- Closes the rear of a robot's hollow waist drive over its encoder; keeps fingers and loose leads off it. Inside a closed pedestal; 200 needed yearly.
- Datum: drive axis and the brake's rear face, seen from behind, angles anticlockwise from the first screw.
- Brake: 169.4 mm across, with a 165.36 mm step for centring that starts 2 mm ahead of the datum face.
- Three M4 screws at radius 76.5, 120° apart, on posts 9.5 mm high.
- Spinning shaft and code disc end 7.5 mm behind the datum face.
- Cable liner: snaps into a 48 mm hole; its catch spans 2 mm.
- Sockets that must stay reachable: motor 9 × 9 at radius 71, −50°; brake 6.4 (radially) × 7.8 at radius 71, −21°; encoder 9 × 13 at radius 45, 51°, its short side along the 60° line. Motor and encoder plugs need room for their latches, 6 mm wide and out to 8.5 mm from the socket's middle: the motor's clockwise, the encoder's inward along the 60° line.

A shallow cup does the job: a flat back with a short rim. I turn it from 6061-T6 bar, then drill and mill it; 200 a year don't pay for a press tool.

Back and rim are 2 mm thick, which is what the liner's catch spans. The back rests on the three posts, so the screws clamp it without bending it, and it clears the spinning shaft by 2 mm. The rim slips over the brake's step, which centres the cap.

Each socket has its own window with 0.7 mm of room all round. The motor's and encoder's windows run on into bays for the latches, so a fitter can unplug the drive with the cap in place. Those gaps stop fingers and leads but not fine dust, which the closed pedestal has to keep out.

CAD program (build123d, mm):

```python
"""Encoder cap 40. Z is the drive axis and points forward; the brake's rear face is z = -73.5, the cap's outer face z = -85."""

from dataclasses import dataclass
from math import cos, radians, sin
from build123d import *

def polar(r, angle):
    return r * cos(radians(angle)), r * sin(radians(angle))


def circle_of(r, count, start=0):
    return [polar(r, start + 360 * i / count) for i in range(count)]


PITCH = {2.5: 0.45, 3: 0.5, 4: 0.7, 5: 0.8, 6: 1, 8: 1.25}
TAP_DRILL = {2.5: 2.05, 3: 2.5, 4: 3.3, 5: 4.2, 6: 5, 8: 6.8}
CLEARANCE = {2.5: 2.9, 3: 3.4, 4: 4.5, 5: 5.5, 6: 6.6, 8: 9}
LEAD_IN = 0.5
BEARING_PLAY = 0.011
OUTPUT_HEAD = {4: 4.5, 5: 6, 6: 7, 8: 9}  # by the shank: on an output the head is the larger, so that the dowel can't work back through its link
DOWEL_END_ROOM = 0.5


@dataclass(frozen=True)
class Actuator:
    """A hollow actuator about Z. The reducer's seat in the frame is z = 0, and the output looks up."""

    size: int
    body_r: float
    flange_r: float
    flange_t: float
    recess: float  # the flange's front face
    mount: tuple  # screw, length and circle radius: frame to link
    ring: tuple  # reducer to frame
    out: tuple  # next link to output
    tie: tuple  # cap and brake to frame
    dowel: tuple  # diameter and length: one clocks the frame in its link, one the stator and the reducer in the frame
    out_dowel: tuple
    face: float  # the output's face
    ring_h: float  # the outer ring of the crossed roller bearing
    out_r: float
    flex_r: float
    wave_w: float
    shaft_r: float
    bearing: tuple  # number, outer radius, width
    seal_r: float
    bore_r: float
    hub_r: float
    hub_back: float
    yoke_r: float
    gap_r: float
    stator_r: float
    web: float
    overhang: float
    stack: float
    brake_l: float
    key: tuple  # width, length, depth in the shaft (DIN 6885)
    torque: float  # of the motor, N m
    holding: float  # of the brake, N m
    gear: tuple  # the reducer's limits, N m: average load, repeated peak, momentary peak, tilt
    amps: float
    grams: tuple  # flexspline, circular spline, wave generator, stator, magnets, brake
    flat: bool = False
    mounts: int = 8
    mark_r: float = 0  # the collar of the link on a roll output, whose zero grooves go on in the flange

    tag = property(lambda a: f"{a.size}{' flat' * a.flat}")
    out_shank = property(lambda a: a.out_dowel[1] / 2 + DOWEL_END_ROOM)
    out_diamond = property(lambda a: (*a.out_dowel, a.out_shank, OUTPUT_HEAD[a.out_dowel[0]]))
    rise = property(lambda a: a.face - a.recess)
    flange_back = property(lambda a: a.recess - a.flange_t)
    wave_front = property(lambda a: a.face - 3)
    hub_front = property(lambda a: a.wave_front - a.wave_w - COLLAR)
    core_front = property(lambda a: -a.web - 0.5 - a.overhang)
    core_back = property(lambda a: a.core_front - a.stack)
    coil_back = property(lambda a: a.core_back - a.overhang)
    coil_r = property(lambda a: a.tie[2] - a.tie[0] / 2 - 2)
    brake_front = property(lambda a: a.coil_back - 1)
    brake_back = property(lambda a: a.brake_front - a.brake_l)
    frame_back = property(lambda a: a.brake_back + 5)
    back = property(lambda a: a.brake_back - CAP_H)
    spigot_r = property(lambda a: a.body_r - round(a.body_r / 1200, 2))
    seat_r = property(lambda a: a.bearing[1] + BEARING_PLAY)
    register_r = property(lambda a: a.out_r - 1)
    track_r = property(lambda a: a.shaft_r + SHOULDER)
    track_seal_r = property(lambda a: a.seal_r + SHOULDER)
    tail_r = property(lambda a: a.shaft_r - 0.5)
    guide_r = property(lambda a: a.bore_r + LINER_WALL + GUIDE_PLAY)
    board_r = property(lambda a: a.tail_r + 4)
    code_r = property(lambda a: a.board_r + 7)  # inside the encoder plug's latch
    socket_r = property(lambda a: a.coil_r - 1.5)


COLLAR = 2.5
CAP_H = 11.5
CAP_WALL = 2
LINER_WALL = 1.5
SHOULDER = 1.5
GUIDE_PLAY = 0.25
BOARD_PLUG = (13.5, -7)
BOARD_ANGLE = -60
MOTOR_ANGLE = 50
BRAKE_ANGLE = 21
MOTOR_SLEEVE, BRAKE_SLEEVE, BOARD_SLEEVE = (9, 9), (6.4, 7.8), (9, 13)
LATCH_ROOM = (8.5, 6)
SIZE_40 = Actuator(40, body_r=85, flange_r=102, flange_t=16, recess=0, mount=(8, 20, 93), ring=(6, 35, 78), out=(8, 30, 60), tie=(4, 80, 76.5),
                   dowel=(4, 24), out_dowel=(8, 22), face=51, ring_h=33,
                   out_r=68, flex_r=51, wave_w=14, shaft_r=27.5, bearing=(6811, 36, 9), seal_r=31.5, bore_r=20.5, hub_r=41, hub_back=-30,
                   yoke_r=47, gap_r=51, stator_r=80, web=8, overhang=6, stack=28, brake_l=24, key=(4, 22, 2.5),
                   torque=5.4, holding=6, gear=(586, 802, 1530, 849), amps=5.5, grams=(2250, 2350, 600, 2550, 260, 2750))


def turned(*outline, on=Plane.XY):
    """An outline of (radius, height) revolved about the normal of a plane; a third number rounds that corner."""
    with BuildPart() as body:
        with BuildSketch(Plane(on.origin, on.x_dir, -on.y_dir)) as half:
            with BuildLine():
                Polyline([p[:2] for p in outline], close=True)
            make_face()
            for r, z, radius in (p for p in outline if len(p) > 2):
                fillet(half.vertices().sort_by_distance((r, z, 0))[0], radius)
        revolve(axis=Axis(on.origin, on.z_dir))
    return body.part


def below(z):
    return Plane((0, 0, z), x_dir=(1, 0, 0), z_dir=(0, 0, -1))


@dataclass
class Holes:
    """Like holes in one face. A blind thread is drilled two pitches deeper than it is tapped."""

    on: Plane
    points: list
    d: float
    depth: float
    tapped: bool = False
    through: bool = False
    sink: tuple = ()  # a counterbore's diameter and depth
    reamed: bool = False


def drill(*groups):
    """Cuts holes in the part that is being built."""
    tools = []
    for h in groups:
        steps = [(h.sink[0] / 2, h.sink[1])] if h.sink else []
        steps.append((h.d / 2, h.depth))
        if h.tapped and not h.through:
            steps.append((TAP_DRILL[h.d] / 2, h.depth + 2 * PITCH[h.d]))
        tops = [0, *(depth for _, depth in steps)]
        tool = turned((0, 0), *[(r, -z) for (r, depth), top in zip(steps, tops) for z in (top, depth)], (0, -tops[-1]))
        tools += [h.on.location * Pos(x, y) * tool for x, y in h.points]
    add(tools, mode=Mode.SUBTRACT)


def tie_points(a):
    return circle_of(a.tie[2], 3)


C = LEAD_IN


def cap_r(a):
    return a.body_r - 0.3


def cap_holes(a):
    return Holes(below(a.back), tie_points(a), CLEARANCE[a.tie[0]], CAP_WALL, through=True)


WINDOW_GAP, WINDOW_CORNER = 0.7, 1.5


def cap_windows(a):
    """Place and size of the windows that the three sockets fill, and of the bays for the two plugs' latches, seen from the back."""
    motor, brake = (Rot(0, 0, -angle) * Pos(a.socket_r, 0) for angle in (MOTOR_ANGLE, BRAKE_ANGLE))
    board, (reach, width) = Rot(0, 0, -BOARD_ANGLE) * Pos(a.board_r + BOARD_PLUG[0], BOARD_PLUG[1]), LATCH_ROOM
    sockets = [(place, [side + 2 * WINDOW_GAP for side in size]) for place, size in ((motor, MOTOR_SLEEVE), (brake, BRAKE_SLEEVE), (board, BOARD_SLEEVE))]
    return [*sockets, (motor * Pos(0, -reach / 2), (width, reach)), (board * Pos(-reach / 2, 0), (reach, width))]


LINER_HEAD = (3.5, 2, 2.5)
a = SIZE_40

r, rim, hole = cap_r(a), a.frame_back - 3, a.bore_r + LINER_HEAD[0]
with BuildPart() as cap:
    add(turned((hole, a.back), (r - 1, a.back), (r, a.back + 1), (r, rim), (r - CAP_WALL + C, rim), (r - CAP_WALL, rim - C),
               (r - CAP_WALL, a.back + CAP_WALL), (hole, a.back + CAP_WALL)))
    drill(cap_holes(a))
    with BuildSketch(below(a.back)):
        for place, size in cap_windows(a):
            with Locations(place):
                RectangleRounded(*size, WINDOW_CORNER)
    extrude(amount=-CAP_WALL, mode=Mode.SUBTRACT)

result = cap.part
```
